- One of two ears that hang a swivel housing from a rocking steel plate, to which two lifting ropes are fixed.
- Datum: the pivot's centre. The pivot is level and runs radially out of the housing.
- Pivot: a shoulder screw 9.95 mm across. Its shoulder runs from 33.5 to 43.5 mm from the housing's axis, then comes a 16 mm head.
- Rocking plate: its underside is 21.3 mm above the pivot; it reaches 45 mm from the housing's axis.
- Housing: 34 mm in radius beside the pivot, and 36 mm from 20 mm below it.
- Rocks 7 degrees each way, seldom and slowly. There the plate meets the flange of an air union on top of the housing, 56 mm square, with its top 18 mm above the pivot. The two ears' pivots must be in line.
- Load: up to 0.8 kN down; 1.9 kN if one rope has broken.
- 400 a year, indoors, painted.

Between the housing and the screw's head there is 9.5 mm. An 8 mm plate leaves 1 mm on the inside and 0.5 mm on the outside, so the ear rocks without rubbing. Laser-cut S235 welds straight to the rocking plate's underside.

I make the ear 24 mm wide and 12 mm deep below the pivot, with 11 mm radii at the lower corners. It ends 8 mm above the housing's wider part and clears it at full rock. At 1.9 kN the 14 x 8 mm beside the hole carries 17 MPa, and the 7 mm below it shears at 17 MPa. The pressure on the pivot is 1,900 / (10 x 8) = 24 MPa, which suits a joint that moves slowly and seldom.

Welding would pull two finished holes out of line. So the laser cuts them at 9 mm. Once both ears are on the plate, the holes are drilled to 9.8 mm and reamed to 10 mm together, and masked against paint. The model shows the finished hole.

The model, in OpenSCAD:

```openscad
// Yoke lug, one of the two ears. Y is up, and z runs outward along the pivot from the ear's inner face, 35 mm from the housing's axis.

$fn = 96;

HUB_TOP = 65;
UNION_FLANGE = 56;
UNION_FLANGE_T = 9;
PIVOT_Z = 56;
PIVOT_D = 10;
YOKE_LUG_T = 8;
YOKE_LUG_W = 24;
LEAN = 7;
ROPE_YOKE_Z = PIVOT_Z + (HUB_TOP + UNION_FLANGE_T - PIVOT_Z) * cos(LEAN) + UNION_FLANGE / 2 * sin(LEAN);  // the rocking plate's underside, which meets the air union's flange at full rock

half = YOKE_LUG_W / 2;
top = ROPE_YOKE_Z - PIVOT_Z;
corner = half - 1;
eps = 0.01;

module outline() {
    hull() {
        for (x = [-1, 1])
            translate([x * (half - corner), corner - half])
                circle(r = corner);
        translate([-half, corner - half])
            square([YOKE_LUG_W, top + half - corner]);
    }
}

difference() {
    linear_extrude(height = YOKE_LUG_T)
        outline();
    translate([0, 0, -eps])
        cylinder(d = PIVOT_D, h = YOKE_LUG_T + 2 * eps);
}
```
